The top of a field cart's electrics and drive compartment is closed by one thin flat lid. Design the seal under it.

From the centre of the compartment, x across and y along:
- The lid rests over inward flanges 25 mm wide, whose outer edges are 340 x 650 mm and whose inner edges are 290 x 600.
- The lid measures 332 x 642 mm.
- Twenty M5 screws: x ±155 at y 0, ±90, ±180 and ±270; y ±310 at x 0 and ±90.
- A spacer 8 mm in diameter and 2 mm high sits round each screw, between flange and lid.

The cart works in rain and mud and must reach IP54. The lid is only 1.5 mm thick, so the seal must not push it up between screws. One per cart, 20 carts a year.

A thin lid calls for a soft seal, so I use closed-cell EPDM foam. At 3 mm free thickness it is squeezed by 1 mm onto the spacers, and the screws are 90 mm apart along the sides.

The frame is 332 x 642 mm outside, flush with the lid, and 290 x 600 inside, flush with the flange edges. The 21 mm strip leaves at least 6 mm of foam on both sides of every hole. None hangs into the compartment but the 4 mm rounds in the inner corners, which reach 1.7 mm past the flanges and do no harm there.

I cut it as one closed frame, since a joint at a corner would be the first place to leak. The 7.8 mm holes hold the 8 mm spacers in place while the lid is off.

The part in FreeCAD (millimetres):

```python
"""Lid gasket."""

import FreeCAD as App
import Part
from FreeCAD import Vector

BODY_W = 340
BODY_L = 650
BODY_X = BODY_W / 2
BODY_Y = BODY_L / 2
FLANGE_HOLE = 15
SEAM_X = BODY_X - FLANGE_HOLE
LID_PITCH = 90
LID_X, LID_Y = ([k * LID_PITCH for k in range(-n, n + 1)] for n in (1, 3))
GASKET_T = 3
GASKET_W = 21
SPACER_D = 8
LID_SPOTS = (*((s * SEAM_X, y) for s in (-1, 1) for y in LID_Y), *((x, s * (BODY_Y - FLANGE_HOLE)) for s in (-1, 1) for x in LID_X))


def holes(shape, spots, d, depth):
    return shape.cut([Part.makeCylinder(d / 2, depth, Vector(x, y, 0)) for x, y in spots])


def block(w, h, length, r):
    """Rectangular pad with corners of radius r."""
    box = Part.makeBox(w, h, length, Vector(-w / 2, -h / 2, 0))
    corners = [e for e in box.Edges if abs(e.CenterOfMass.z - length / 2) < 1e-3]
    return box.makeFillet(r, corners)


SPACER_HOLE = SPACER_D - 0.2


def lid_sheet(t, hole):
    return holes(block(BODY_W - 8, BODY_L - 8, t, 4), LID_SPOTS, hole, t)


window = block(BODY_W - 8 - 2 * GASKET_W, BODY_L - 8 - 2 * GASKET_W, GASKET_T, 4)

result = lid_sheet(GASKET_T, SPACER_HOLE).cut(window)
Part.show(result)
```
